All the works of a hand pipette hang in this part, which slides up into a one-piece handle. Heights are from its lower face. A tip cone screws in from below (M16x1, 7.5 long, then a Ø14.4 pilot to 13). A retainer (M14x1) sits at 43 to 49. A sprung ring, Ø12.2 with a Ø8.2 crown, stops upward at 66. From above comes a nut, M14x0.75 by 8.75, whose Ø15.7 head stops at 96 and carries an O-ring for a Ø16 bore.

The handle offers an egg-shaped room that steps in at 2.5, from radius 10.9 to 10.4 round the axis and from 7.75 to 7.65 round a point 10.5 behind it, and narrows to 10.33 round the axis at the slots; two side slots, 6.8 wide, lower edges at 9.5; and a Ø18.8 neck up to 102.3. An ejector tongue, 5.4 by 2.8, passes 13.8 behind the axis; its shoulder and Ø7.4 spring land at 2.5. A volume plate needs backing at 31.8, 9.3 to one side. Loads: 30 N up, 35 N down. 20,000 yearly.

The distance between the ring's stop and the nut sets the dose, so both belong in one stiff moulding: PBT with 30% glass. Two unscrewing cores meet at the ring's shoulder, and every bore steps down towards it. The shoulder is 2 mm thick with a Ø9.1 eye.

An egg-shaped ear, 2.5 mm thick, takes the upward thrust on the handle's step, stops the frame turning, guides the tongue and seats the ejector spring.

Downward load goes to two latches on arms 6.1 mm wide and 12 mm long. They overlap the slots' edges by 0.57 mm. Counting the arm's curve as a depth of 2.1 mm, bending it that far strains it about 1.2%. The slits round the arms start above the cone's engaged thread. The pilot then stands 0.2 mm behind the arms and locks them.

The tube has an 8.7 mm radius, with a wider band at the top that centres it in the neck.

The model, in build123d:

```python
"""Frame."""

from functools import cache
from math import radians, sqrt, tan
from build123d import *

DRAFT = 0.52  # degrees, on long cores
SLOPE = tan(radians(DRAFT))
PLAY = 0.15  # a side, where moulded pieces slide
ROOT = 0.4  # radius in moulded inside corners
HANDLE_Z = 108
FRAME_Z = 117
RETAINER_Z = 160
RING_Z = 183
BACK_X = 10.5
WINDOW_Z = 40.8
LATCH_Z = 18.5
LATCH_H = 2.4
PANE_Y = -10.8
PANE_T = 1
PLATE_L = 20.4
PLATE_T = 0.5
FRAME_L, FRAME_R, BOSS_R, BAND_R = 102, 8.7, 9.7, 9.3
LATCH_R, LATCH_ARM, LATCH_PLAY, ARM_SLIT = 10.9, (6.1, 12), 0.05, 1.1  # the pair: the arm's width and length
EAR_R, EAR_T, SHOULDER_T, SOCKET_D, SOCKET_H = (10.8, 7.65), 2.5, 2, 16, 6
LOW_BORE, MID_BORE, TOP_BORE = 14.2, 12.5, 12.8  # at their narrow ends
CONE_THREAD, RETAINER_THREAD, NUT_THREAD = (16, 1, 7.5), (14, 1, 6), (14, 0.75, 8.75)  # diameter, pitch, length
CROWN_D = 8.2
BLADE_X = 13.8
TONGUE_W = 5.4
TONGUE_T = 2.8
RETAINER_TOP = RETAINER_Z + RETAINER_THREAD[2]
PLATE_Y = PANE_Y + PANE_T + PLATE_T


def section(*points):
    """A closed outline of (x or radius, z) in the middle plane; a third number rounds that corner."""
    face = Face(Wire.make_polygon([(x, 0, z) for x, z, *_ in points]))
    for x, z, radius in (point for point in points if len(point) == 3):
        face = face.fillet_2d(radius, face.vertices().sort_by_distance((x, 0, z))[:1])
    return face


def egg(r, x, end_r, z=0):
    """A plan section: a circle on the axis, a smaller one at x, and their tangents."""
    s = (r - end_r) / x
    a, b = (r * s, r * sqrt(1 - s * s)), (x + end_r * s, end_r * sqrt(1 - s * s))
    way = 1 if x > 0 else -1
    with BuildSketch(Plane.XY.offset(z)) as plan:
        with BuildLine():
            ThreePointArc(a, (-way * r, 0), (a[0], -a[1]))
            Line((a[0], -a[1]), (b[0], -b[1]))
            ThreePointArc((b[0], -b[1]), (x + way * end_r, 0), b)
            Line(b, a)
        make_face()
    return plan.sketch.face()


def frame_room():
    """The frame's bore, with its three threads and the stop ring's shoulder."""
    retainer, seat, shoulder, socket = RETAINER_Z - FRAME_Z, RETAINER_TOP - FRAME_Z, RING_Z - FRAME_Z, FRAME_L - SOCKET_H
    cone, nut = CONE_THREAD[2] + 1, socket - NUT_THREAD[2] - 1
    eye, floor = CROWN_D / 2 + ROOT + 0.05, shoulder + SHOULDER_T
    with BuildPart() as room:
        revolve(section(
            (0, 0), (CONE_THREAD[0] / 2, 0), (CONE_THREAD[0] / 2, cone), (LOW_BORE / 2 + (retainer - cone) * SLOPE, cone), (LOW_BORE / 2, retainer),
            (RETAINER_THREAD[0] / 2, retainer), (RETAINER_THREAD[0] / 2, seat), (MID_BORE / 2 + (shoulder - seat) * SLOPE, seat), (MID_BORE / 2, shoulder),
            (eye, shoulder), (eye, floor), (TOP_BORE / 2, floor, ROOT), (TOP_BORE / 2 + (nut - floor) * SLOPE, nut),
            (NUT_THREAD[0] / 2, nut), (NUT_THREAD[0] / 2, socket), (SOCKET_D / 2, socket), (SOCKET_D / 2 + 0.06, FRAME_L - 0.6),
            (SOCKET_D / 2 + 0.3, FRAME_L), (0, FRAME_L)), Axis.Z)
    return room.part


@cache
def make_frame():
    """Its latches stand on spring arms, which can be pressed in once the tip cone is out."""
    (wide, long), latch, socket = LATCH_ARM, HANDLE_Z + LATCH_Z + LATCH_PLAY - FRAME_Z, FRAME_L - SOCKET_H
    with BuildPart() as latches:
        revolve(section((FRAME_R, latch), (LATCH_R, latch), (LATCH_R, latch + 0.7), (BOSS_R, latch + LATCH_H - 0.1), (FRAME_R, latch + LATCH_H - 0.1)), Axis.Z)
        Box(wide, 30, 30, mode=Mode.INTERSECT)
    with BuildPart() as frame:
        extrude(egg(EAR_R[0], BACK_X, EAR_R[1]), EAR_T, dir=(0, 0, 1))  # bears on the handle's step, keys the frame and seats the ejector spring
        revolve(section(
            (0, 0), (BOSS_R, 0), (BOSS_R, latch), (FRAME_R, latch + 2), (FRAME_R, socket - 3), (BAND_R, socket - 1), (BAND_R, FRAME_L), (0, FRAME_L)), Axis.Z)
        with Locations((0, PLATE_Y + 1, HANDLE_Z + WINDOW_Z - FRAME_Z)):
            Box(3.5, 2, PLATE_L - 3)  # backs the volume plate
        with BuildSketch(Plane.XZ) as slit:  # round each arm, above the thread
            with Locations((0, latch + (long - ARM_SLIT) / 2)):
                Rectangle(wide + 2 * ARM_SLIT, long + ARM_SLIT)
            with Locations((0, latch + long)):
                Rectangle(wide, 2 * long, mode=Mode.SUBTRACT)
            fillet(slit.vertices().filter_by(lambda v: abs(v.Y - latch) > 0.1), ROOT)
        extrude(amount=15, both=True, mode=Mode.SUBTRACT)
        add(latches.part)
        add(frame_room(), mode=Mode.SUBTRACT)
        with BuildSketch(), Locations((BLADE_X, 0)):
            RectangleRounded(TONGUE_T + 2 * PLAY, TONGUE_W + 2 * PLAY, ROOT)
        extrude(amount=EAR_T, mode=Mode.SUBTRACT)
    return frame.part


result = make_frame()
```
